Each track of a tracked carrier has a backbone that carries four unsprung road-wheel axles. Design this backbone; 80 are needed a year.

All distances run forward from its rear end, heights from the wheel axles.

- Axles at 237, 382, 527 and 672 mm, in welded-in steel housings, 34 mm round and 56 long, lying across.
- Two uprights are welded to its outer side at 191 and 593 mm and carry the hull.
- On top, 20 mm above the axles, stand two guide sleeves (0 to 20 and 171 to 211 mm), a post at 497 mm and a drive bracket from 663 to 717 mm.
- The wheels run on both sides, 66 mm apart inside.
- Loads: the bracket brings up to 220 N m of bending, while one axle carries 830 N. Over bumps an axle takes 1,700 N, with 100 N m from the bracket.
- Mud, stones, water.

One straight tube can hold every axle in line, so I use 40 x 20 x 2 box tube in S235, 721 mm long. With 40 mm upright, its top lies 20 mm above the axles, where the sleeves and bracket stand; 20 mm across leaves 23 mm to each wheel.

Four 34.1 mm holes go through both wide faces. They are milled in one clamping, because they set the wheels' alignment, and the housings are welded in.

At full brake torque the bending at the front upright is 220 + 830 x 0.079 = 286 N m, or 136 MPa in the plain tube. The hole 66 mm behind it is weaker: 239 N m over the 1,430 mm3 left above and below the hole gives 167 MPa. S235 yields at 235, and the welded housing, not counted here, closes the hole again. The bump case is milder, with 234 N m at the upright.

Everything else is welded to flat faces, so two saw cuts and four holes finish the piece.

The part in CadQuery (millimetres):

```python
"""Rail: z runs forward from its rear end, x up from the wheel axles.

WHEEL_X0, RAIL_REAR and RAIL_FRONT are measured forward from the middle of the hull.
"""

import cadquery as cq

WHEEL_X0, WHEEL_PITCH = -146, 145
WHEEL_XS = [WHEEL_X0 + k * WHEEL_PITCH for k in range(4)]
HOUSING_D = 34
TUBE_H, TUBE_W, TUBE_WALL, TUBE_R = 40, 20, 2, 3
RAIL_REAR, RAIL_FRONT = -383, 338


def tube(length, w=TUBE_H, h=TUBE_W, wall=TUBE_WALL, r=TUBE_R):
    """A length of box tube along z, w along x."""
    outer = cq.Workplane("XY").rect(w, h).extrude(length).edges("|Z").fillet(r)
    bore = (
        cq.Workplane("XY")
        .rect(w - 2 * wall, h - 2 * wall)
        .extrude(length)
        .edges("|Z")
        .fillet(r - wall)
    )
    return outer.cut(bore)


RAIL_HOLES = [(0, x - RAIL_REAR) for x in WHEEL_XS]
length = RAIL_FRONT - RAIL_REAR

holes = (
    cq.Workplane("XZ")
    .pushPoints(RAIL_HOLES)
    .circle((HOUSING_D + 0.1) / 2)
    .extrude(TUBE_W, both=True)
)

result = tube(length).cut(holes)
```
